Under a beaker, two magnets must turn so that a loose stir bar follows them at 300 to 1,000 rpm. Your part carries those magnets on a small motor. Each is 6 mm across and 4 mm high, one with its north pole up, the other with its south.

Heights are from the motor plate's upper face. The motor shaft is 2 mm thick and ends at 6 mm. Two screw heads, 4 mm across and 1.6 high, stand 8.5 mm either side of it. Up to 4 mm there is a round window of 26 mm, through which motor and rotor are fitted together from below. Above it the space is 28.6 mm across, with a fixed ceiling at 14.5 mm. The beaker stands at 20 mm, so the magnets belong as high as they can safely go.

The motor gives only 2.1 mN m at stall. Space is dry and closed. We build 50 a year.

Pull on the stir bar falls quickly with distance, so the magnets lie flush with the rotor's top, 1 mm under the ceiling. Aluminium 6061 is non-magnetic and does not short their field. It is also light for a small motor.

The rotor is turned and parted off, 13 mm high. Its head is 24 mm across and 6 mm thick, which passes the 26 mm window with 1 mm all round. The hub below is 10 mm across and 7 mm long. It runs between the two screw heads with 1.5 mm to each, and lifts the head well above them.

The magnet seats are milled 6.1 mm wide and 4 mm deep, which leaves room for glue. They lie 7 mm either side of the axis, as far apart as a wall of about 2 mm at the rim allows.

The bore is 2.05 mm. An M2 set screw 3 mm above the hub's end grips the shaft, which reaches 5.5 mm into the rotor.

The part in FreeCAD (millimetres):

```python
"""Stirrer rotor. The hub's lower end lies on z = 0, which is 0.5 above the motor plate's upper face.

ROTOR_Z and ROTOR_SET_Z are heights above the bench; only their difference shapes the part.
"""

import FreeCAD as App
import Part
from FreeCAD import Vector

GLUE_PLAY = 0.1
ROTOR_Z, ROTOR_HUB_D, ROTOR_HUB_L, ROTOR_D, ROTOR_T, ROTOR_BORE, ROTOR_SET_Z = 36.5, 10, 7, 24, 6, 2.05, 39.5
MAGNET_D, MAGNET_H, MAGNET_X = 6, 4, 7  # one north pole up, one south
REAR = Vector(0, 1, 0)

hub = Part.makeCylinder(ROTOR_HUB_D / 2, ROTOR_HUB_L)
disc = Part.makeCylinder(ROTOR_D / 2, ROTOR_T, Vector(0, 0, ROTOR_HUB_L))
rotor = hub.fuse(disc).removeSplitter()

rotor = rotor.cut(Part.makeCylinder(ROTOR_BORE / 2, ROTOR_HUB_L + ROTOR_T))
rotor = rotor.cut(Part.makeCylinder(2 / 2, ROTOR_HUB_D, Vector(0, 0, ROTOR_SET_Z - ROTOR_Z), REAR))
for x in (-MAGNET_X, MAGNET_X):
    base = Vector(x, 0, ROTOR_HUB_L + ROTOR_T - MAGNET_H)
    rotor = rotor.cut(Part.makeCylinder((MAGNET_D + GLUE_PLAY) / 2, MAGNET_H, base))

result = rotor
Part.show(result)
```
